Under the body of a small quadcopter, four flat arms meet below a main deck. We need the piece that closes this joint from beneath and clamps the arm roots against the deck. Positions are in mm from the frame's centre, x across, y to the rear.

- M3 button-head screws come up through it at (±19, ±26), (±9.5, ±4.5), (±9.75, -38) and (±9.75, 31).
- Board screws with 2 mm hex sockets have their heads above it, at (±15.25, 11.75) and (±15.25, -18.75). A key must reach them with this piece in place.
- The arms leave at 30 degrees to x. The deck's edge crosses each one squarely, 108 mm from its motor at (±116, ±92), and support from below should end there too.
- Each motor lifts with up to 21 N.
- The ground is 8 mm below the arms; screw heads 1.65 mm high must stay off it.
- It comes off at the field whenever an arm is changed.
- 10,000 a year, at low cost.

When a motor lifts, its arm pivots on the deck's edge and the inner end of the root presses down. The moment is 21 N x 108 mm = 2.3 N m, and this plate and its screws hold against it. A flat plate does that, routed from 3 mm phenolic laminate for its low cost. With the screw heads it reaches 4.65 mm below the arms, which leaves 3.35 mm to the ground.

It covers only the arm roots, 88 mm long and about 53 mm wide, drawn in at the waist. Where the arms leave it, its edges lie square to them at 108 mm from the motors, so each arm is gripped along one straight line.

All sixteen holes are 3.2 mm. Twelve pass the clamping screws freely, so the plate drops off once they are out. The other four let the 2 mm key through to the board screws. A 10 x 16 mm window in the middle takes out a little mass.

The part in OpenSCAD (millimetres):

```openscad
// Bottom plate.

$fn = 96;

QUADRANTS = [[-1, -1], [1, -1], [1, 1], [-1, 1]];  // front right, front left, rear left, rear right
PLATE_T = 3;
M3_CLEAR = 3.2;
STACK_Y = -3.5;
STACK_PITCH = 30.5;  // the 30.5 mm M3 square of flight stacks
POST_X = 9.75;
POST_SPAN = 69;
FRONT_POST_Y = STACK_Y - POST_SPAN / 2;
REAR_POST_Y = STACK_Y + POST_SPAN / 2;
ROOT_NUT = [19, 26];
TONGUE_NUT = [9.5, 4.5];  // each root runs on as a tongue under the stack; the screw at its end keeps the arm from swinging
eps = 0.01;

function pair(x, y) = [[-x, y], [x, y]];
function square(pitch, y = 0) = [for (s = QUADRANTS) [s.x * pitch / 2, y + s.y * pitch / 2]];

FRONT_POSTS = pair(POST_X, FRONT_POST_Y);
REAR_POSTS = pair(POST_X, REAR_POST_Y);
ROOT_NUTS = [for (nut = [ROOT_NUT, TONGUE_NUT], s = QUADRANTS) [s.x * nut.x, s.y * nut.y]];
STACK_HOLES = square(STACK_PITCH, STACK_Y);
ROOT_EDGE = [[20, 18, 6], [26.5, 31, 1.5], [19, 44, 2]];  // from the waist round one arm root
BOTTOM_WINDOWS = [[STACK_Y, 10, 16]];
WINDOW_R = 4.5;

function unit(v) = v / norm(v);

// The arc that rounds corner (x, y, radius) between its neighbours.
function turn(before, corner, after) =
    let (
        at = [corner.x, corner.y],
        radius = corner[2],
        back = unit([before.x, before.y] - at),
        ahead = unit([after.x, after.y] - at),
        half = acos(back * ahead) / 2,
        centre = at + unit(back + ahead) * radius / sin(half),
        side = sign(cross(-back, ahead)),
        start = atan2(-back.y, -back.x) - 90 * side,
        sweep = side * (180 - 2 * half),
        steps = ceil(abs(sweep) * $fn / 360)
    )
    [for (i = [0:steps])
        let (a = start + sweep * i / steps)
        centre + radius * [cos(a), sin(a)]];

// A face through corners (x, y, radius), each rounded with its radius.
module outline(corners) {
    n = len(corners);
    polygon([for (i = [0:n - 1])
        each turn(corners[(i + n - 1) % n], corners[i], corners[(i + 1) % n])]);
}

function flip_x(corners) = [for (i = [len(corners) - 1:-1:0]) [-corners[i].x, corners[i].y, corners[i][2]]];
function flip_y(corners) = [for (i = [len(corners) - 1:-1:0]) [corners[i].x, -corners[i].y, corners[i][2]]];

module symmetric(half) {
    outline(concat(half, flip_x(half)));
}

module holes(places, d) {
    for (p = places)
        translate([p.x, p.y, -eps])
            cylinder(d = d, h = PLATE_T + 2 * eps);
}

module window(width, length) {
    translate([0, 0, -eps])
        linear_extrude(PLATE_T + 2 * eps)
            offset(r = WINDOW_R)
                square([width - 2 * WINDOW_R, length - 2 * WINDOW_R], center = true);
}

module plate() {
    difference() {
        linear_extrude(PLATE_T)
            symmetric(concat(flip_y(ROOT_EDGE), ROOT_EDGE));
        for (w = BOTTOM_WINDOWS)
            translate([0, w[0], 0])
                window(w[1], w[2]);
        holes(concat(ROOT_NUTS, FRONT_POSTS, REAR_POSTS, STACK_HOLES), M3_CLEAR);  // the key reaches the stack screws from below
    }
}

plate();
```
